A drone's camera ball, 58 mm in radius and cut flat 38 mm each side of its centre, tilts in this yoke, which hangs from a pan motor; from the ball's centre, y left along the tilt axis, z up, in mm, the 40 mm pan motor sits at z = 84 and the tilt motor at y = 39, each on three M3 screws at 13 radius (one ahead, one below) round an 8 mm hollow shaft. On the right a 6 × 13 × 5 bearing takes the ball's pin, two 2 mm leads run from pan to tilt shaft, covers go on at y = ±50, each with two 2.2 mm tapping screws, 24 ahead and astern of the tilt axis, and a fixed housing of 59 bore begins at z = 73. Stops must act 5° past 150° of pan each way, on a fixed rib 25° wide astern at 22 to 31 radius, and 5° past tilts of 90° down and 25° up, on the ball's 5 mm peg, 32 below the axis and 3 proud; 200 a year, outdoors.

The leads decide the process. They need a curved duct inside the left arm, which a mould can't draw, and 200 a year suits sintered PA12.

The cheeks run from 39 to 50 mm each side, 1 mm clear of the ball. The bridge is 10 mm thick with its top at z = 72: 1 mm under the housing, and 4 mm over the ball. The duct is 5 mm wide for two 2 mm leads.

Both stops are printed in. A lug 25° wide stands on the neck; lug and rib each take half their width from the turn, so they meet at 155°. The ball's peg runs in a groove 7 mm wide and 3 deep in the left cheek, whose ends stop it. The groove's way in from below also drains it.

The bearing's seat is 13.4 mm, wider than the bearing, so that resin can bed it in line with the motor.

The part in build123d (millimetres):

```python
"""Yoke."""

import math
from build123d import *

CLEAR = {3: 3.4, 4: 4.5, 5: 5.5, 6: 6.6}
LEAD_IN = 0.5
HEAVY_SHEET = 3.04
BRACKET_Z = 450
DAMPER_GAP = 18
BALL_Z = 320
BALL_R = 58
YOKE_IN, YOKE_OUT, YOKE_W, YOKE_TOP, YOKE_BRIDGE, YOKE_POCKET = 39, 50, 44, 72, 10, 5
GIMBAL_MOTOR_D, GIMBAL_MOTOR_H, GIMBAL_SCREW_R, GIMBAL_BORE = 40, 18, 13, 8
MOUNT_T = 3
MOUNT_Z = BRACKET_Z - HEAVY_SHEET - DAMPER_GAP - MOUNT_T
PAN_TOP = MOUNT_Z - BALL_Z
PAN_WALL = 4
NECK_TOP = PAN_TOP - PAN_WALL - GIMBAL_MOTOR_H
DOME_SCREW_R = 24
PIVOT_BEARING = 13
PIVOT_SEAT = 9
PIVOT_WAY = 11
EPOXY_PLAY = 0.4  # in printed seats, where pin and bearing are bedded in line with the motor
PAN_RANGE, TILT_UP, TILT_DOWN, OVERRUN = 150, 25, 90, 5  # a hard stop lies so far past each end, so that no hand can wind up the leads
PAN_LUG_R = 28
PAN_STOP_Z = 75
TILT_PEG_R, TILT_PEG_D, TILT_PEG_H, TILT_GROOVE_W = 32, 5, 3, 7  # the ball's peg runs in a groove in the left cheek, whose way in also drains it
UP, DOWN = (Align.CENTER, Align.CENTER, Align.MIN), (Align.CENTER, Align.CENTER, Align.MAX)
CUT = Mode.SUBTRACT


def polar(r, degrees):
    return r * math.cos(math.radians(degrees)), r * math.sin(math.radians(degrees))


def ring_of(r, count, first=0):
    return [polar(r, first + 360 * k / count) for k in range(count)]


def outline(points, corner=0, plane=Plane.XY):
    with BuildSketch(plane) as sketch:
        with BuildLine():
            Polyline(*points, close=True)
        make_face()
        if corner:
            fillet(sketch.vertices(), corner)
    return sketch.sketch


def revolved(profile):
    """A solid about z from its half section, (radius, z)."""
    with BuildPart() as part:
        revolve(outline(profile, plane=Plane.XZ), Axis.Z)
    return part.part


def seat(d, depth):
    """A bore down from z = 0, with its lead-in."""
    return revolved([(0, 0), (d / 2 + LEAD_IN, 0), (d / 2, -LEAD_IN), (d / 2, -depth), (0, -depth)])


def at_y(y, way=1, x=0, z=0):
    return Location((x, y, z), (-90 * way, 0, 0))


def under(x, y, z):
    return Location((x, y, z), (180, 0, 0))


def near(vertices, *points):
    return [vertices.sort_by_distance((*p, 0))[0] for p in points]


GIMBAL_SCREWS = ring_of(GIMBAL_SCREW_R, 3, 90)


def pan_stop(inside, outside, top, angle):
    """Lug and rib each take half of the arc that the yoke doesn't run through."""
    arc = 180 - PAN_RANGE - OVERRUN
    with BuildPart() as stop:
        revolve(outline([(inside, PAN_STOP_Z), (outside, PAN_STOP_Z), (outside, top), (inside, top)], plane=Plane.XZ.rotated((0, 0, angle - arc / 2))), Axis.Z, arc)
    return stop.part


def ball_slice(r, low, high):
    """What lies of a ball between two planes across the tilt axis."""
    with BuildPart() as part:
        Sphere(r, rotation=(90, 0, 0))
        with Locations((0, (low + high) / 2, 0)):
            Box(3 * r, high - low, 3 * r, mode=Mode.INTERSECT)
    return part.part


DOME_SCREWS = [(DOME_SCREW_R, 0), (-DOME_SCREW_R, 0)]
YOKE_WAY = (YOKE_IN + YOKE_OUT) / 2, YOKE_TOP - YOKE_BRIDGE / 2

with BuildPart() as yoke:
    with BuildSketch(Plane.YZ) as front:
        Rectangle(2 * YOKE_OUT, YOKE_TOP, align=(Align.CENTER, Align.MIN))
        fillet(front.vertices().group_by(Axis.Y)[-1], 28)
        add(outline([(-YOKE_IN, -1), (YOKE_IN, -1), (YOKE_IN, YOKE_TOP - YOKE_BRIDGE), (-YOKE_IN, YOKE_TOP - YOKE_BRIDGE)]), mode=CUT)
        fillet(near(front.vertices(), (YOKE_IN, YOKE_TOP - YOKE_BRIDGE), (-YOKE_IN, YOKE_TOP - YOKE_BRIDGE)), 17)
    extrude(amount=YOKE_W / 2, both=True)
    add([ball_slice(BALL_R, YOKE_IN, YOKE_OUT), ball_slice(BALL_R, -YOKE_OUT, -YOKE_IN)])
    with Locations((0, 0, YOKE_TOP - 1)):
        Cylinder(GIMBAL_MOTOR_D / 2, NECK_TOP - YOKE_TOP + 1, align=UP)
    add(pan_stop(GIMBAL_MOTOR_D / 2 - 1, PAN_LUG_R, NECK_TOP, 0))
    with BuildSketch(Plane.XZ.offset(-YOKE_IN)):  # the groove's ends stop the ball
        past = OVERRUN - math.degrees((TILT_GROOVE_W - TILT_PEG_D) / 2 / TILT_PEG_R)
        with BuildLine(mode=Mode.PRIVATE):
            track = CenterArc((0, 0), TILT_PEG_R, 270 - TILT_DOWN - past, TILT_DOWN + TILT_UP + 2 * past)
        SlotArc(track, TILT_GROOVE_W)
        with Locations((0, -TILT_PEG_R)):
            Rectangle(TILT_GROOVE_W, BALL_R, align=(Align.CENTER, Align.MAX))
    extrude(amount=-TILT_PEG_H, mode=CUT)
    with Locations((0, 0, NECK_TOP)):
        Cylinder(GIMBAL_BORE / 2 + 1, NECK_TOP - YOKE_WAY[1] + 3, align=DOWN, mode=CUT)
    with Locations(*[under(x, y, YOKE_TOP - YOKE_BRIDGE) for x, y in ring_of(GIMBAL_SCREW_R, 3)]):
        CounterBoreHole(CLEAR[3] / 2, 3.2, NECK_TOP - YOKE_TOP + YOKE_BRIDGE - 6, 30)
    with BuildLine(Plane.YZ) as way:  # the leads run inside the left arm
        FilletPolyline((0, YOKE_WAY[1]), YOKE_WAY, (YOKE_WAY[0], GIMBAL_SCREW_R), radius=22.5)
    with BuildSketch(Plane.XZ), Locations((0, YOKE_WAY[1])):
        Circle(2.5)
    sweep(path=way.line, mode=CUT)
    with Locations(at_y(YOKE_OUT)):
        Cylinder(GIMBAL_MOTOR_D / 2 - 1, YOKE_POCKET, align=DOWN, mode=CUT)
        Hole(GIMBAL_BORE / 2, 20)
        with Locations(*GIMBAL_SCREWS):
            Hole(CLEAR[3] / 2, 20)
    with Locations(at_y(-YOKE_OUT, -1)):
        add(seat(PIVOT_BEARING + EPOXY_PLAY, PIVOT_SEAT), mode=CUT)
        Hole(PIVOT_WAY / 2, 20)
    for way in (1, -1):
        with Locations(at_y(way * YOKE_OUT, way)), Locations(*DOME_SCREWS):
            Cylinder(0.9, 9, align=DOWN, mode=CUT)

result = yoke.part
```
